- Job: hang one corner of a mower's cutter housing from a lifting crank.
- Datum: the upper pin. The lower pin is 120 mm below it.
- Each pin carries a fixed steel bush, 16 mm outside and 10 mm long, on which this part turns.
- At both ends, the part moves between two flat plates 10 mm apart.
- The housing's top lies 22 mm below the lower pin.
- Worst pull: 1,900 N, if the housing is caught at its lowest and one crank takes the actuator's peak force. About 250 N in normal use.
- Motion: slow swings, leaning up to 17° from upright.
- Grease at the bushes, with grass and dust around them.
- 1,200 a year.

This is a tension link that must turn freely in a 10 mm gap. An 8 mm plate leaves 1 mm on each side for paint and grease, and gives each bush a broad bearing.

At 1,900 N the pressure is 1,900 / (16 x 8) = 15 MPa, low for a greased pin that moves only when the height is changed. So the plate turns directly on the bushes, without a bronze liner. The holes are 16.3 mm.

The outline is a straight 30 mm band with round ends. Beside each hole 13.7 x 8 = 110 mm² remains, at 17 MPa. The ends' 15 mm radius also clears the housing below by 7 mm. S235 is enough, and laser cutting needs no further machining at these fits.

The part in build123d (millimetres):

```python
"""Hanger."""

import math
from build123d import *

HEAVY = 8
HANGER = 120
TIP_EYE = 13
HANGER_BUSH = (16, 8.25)


def polar(centre, radius, angle):
    return centre[0] + radius * math.cos(angle), centre[1] + radius * math.sin(angle)


def tangent_normals(circles):
    """Round circles (u, v, r), listed anticlockwise: the outward angle of the tangent from each to the next."""
    return [math.atan2(d - b, c - a) - math.acos((r - q) / math.hypot(c - a, d - b))
            for (a, b, r), (c, d, q) in zip(circles, circles[1:] + circles[:1])]


def wrap(*circles, on=Plane.XY):
    """The sketch that a band drawn round the circles encloses."""
    circles = list(circles)
    normals = tangent_normals(circles)
    with BuildSketch(on) as outline:
        with BuildLine():
            for k, circle in enumerate(circles):
                after, come, go = circles[(k + 1) % len(circles)], normals[k - 1], normals[k]
                middle = come + (go - come) % math.tau / 2
                ThreePointArc(*[polar(circle, circle[2], a) for a in (come, middle, go)])
                Line(polar(circle, circle[2], go), polar(after, after[2], go))
        make_face()
    return outline.sketch


with BuildPart() as hanger:
    with BuildSketch(Plane.YZ):
        add(wrap((0, 0, TIP_EYE + 2), (0, -HANGER, TIP_EYE + 2)))
        with Locations((0, 0), (0, -HANGER)):
            Circle(HANGER_BUSH[0] / 2 + 0.15, mode=Mode.SUBTRACT)
    extrude(amount=HEAVY / 2, both=True)

result = hanger.part
```
